The rear brush of a cleaning robot is unplugged whenever the machine is carried. Its cable connector sits in a spring clip, and this part holds the clip above the edge of a sheet-metal tray.

Datum: the inner face of the tray wall, midway between two M5 screws that are 24 mm apart on a level line.
- The clip's seat is level, 37 mm above the screws.
- The clip's middle is 44 mm in from the wall. It is 16 mm wide along the wall, its foot is 33 mm deep, and one M5 screw holds its ear 67 mm in from the wall.
- A battery stands 87 mm in from the wall.
- Load: a hand leaning on the plug with 50 N.
- Spray water, outdoors. 120 a year.

A wall to bolt to and a level seat above it make an angle, so I bend one from 2 mm 5052 sheet. At 120 a year a laser blank and a single bend need no tool.

The shelf reaches 76 mm from the wall. That carries the clip's ear with 9 mm beyond its screw, and leaves 11 mm to the battery. The width of 44 mm gives both wall screws edge room and supports the whole clip.

Leaning on the plug is the only real load. 50 N at 43 mm from the middle of the wall leg gives 2.15 N m. The weakest section is the row of screw holes, where 33 mm of sheet is left: 22 mm³, so 98 N/mm² against a yield of 193. Thinner sheet of 1.5 mm would reach 174, too close for something that people lean on. The lower corners are rounded.

The model, in FreeCAD:

```python
"""Plug bracket."""

import math
import FreeCAD as App
import Part
from FreeCAD import Vector

CLEAR = {3: 3.2, 4: 4.5, 5: 5.5, 6: 6.6, 8: 8.4}
TRAY_W = 408
TRAY_T = 2
WALL_SCREW_Z = 116
REAR_PLUG_AT = (-186, -158, 153)
CLIP_EAR = 23


def bend_radius(t):
    return t if t <= 2 else t + 1


def setback(t, angle=90):
    """From the outer corner of a bend to where its radius starts."""
    return (bend_radius(t) + t) * math.tan(math.radians(abs(angle) / 2))


PLUG_BRACKET_SCREWS = [REAR_PLUG_AT[0] - 12, REAR_PLUG_AT[0] + 12]

rise = REAR_PLUG_AT[2] - WALL_SCREW_Z
reach = REAR_PLUG_AT[1] + CLIP_EAR + TRAY_W / 2 - TRAY_T
bend = setback(TRAY_T)
end = bend + reach + 5


def point(y, z):
    return Vector(-22, y, z)


def bend_middle(radius):
    """The point halfway round the bend."""
    d = radius * math.sqrt(0.5)
    return point(bend - d, rise - bend + d)


# origin between its screws, on the tray's wall
outer = [point(0, -10), point(0, rise - bend), point(bend, rise), point(end, rise)]
inner = [point(end, rise - TRAY_T), point(bend, rise - TRAY_T), point(TRAY_T, rise - bend), point(TRAY_T, -10)]
section = Part.Wire([
    Part.LineSegment(outer[0], outer[1]).toShape(),
    Part.Arc(outer[1], bend_middle(bend_radius(TRAY_T) + TRAY_T), outer[2]).toShape(),
    Part.LineSegment(outer[2], outer[3]).toShape(),
    Part.LineSegment(outer[3], inner[0]).toShape(),
    Part.LineSegment(inner[0], inner[1]).toShape(),
    Part.Arc(inner[1], bend_middle(bend_radius(TRAY_T)), inner[2]).toShape(),
    Part.LineSegment(inner[2], inner[3]).toShape(),
    Part.LineSegment(inner[3], outer[0]).toShape(),
])
bracket = Part.Face(section).extrude(Vector(44, 0, 0))

# the corners at both ends of the sheet are the only edges as long as it is thick
corners = [e for e in bracket.Edges if abs(e.Length - TRAY_T) < 1e-4]
bracket = bracket.makeFillet(4, corners)

holes = [
    Part.makeCylinder(CLEAR[5] / 2, TRAY_T + 2, Vector(x - REAR_PLUG_AT[0], -1, 0), Vector(0, 1, 0))
    for x in PLUG_BRACKET_SCREWS
]
holes.append(Part.makeCylinder(CLEAR[5] / 2, TRAY_T + 2, Vector(0, reach, rise - TRAY_T - 1)))
bracket = bracket.cut(holes)

result = bracket
Part.show(result)
```
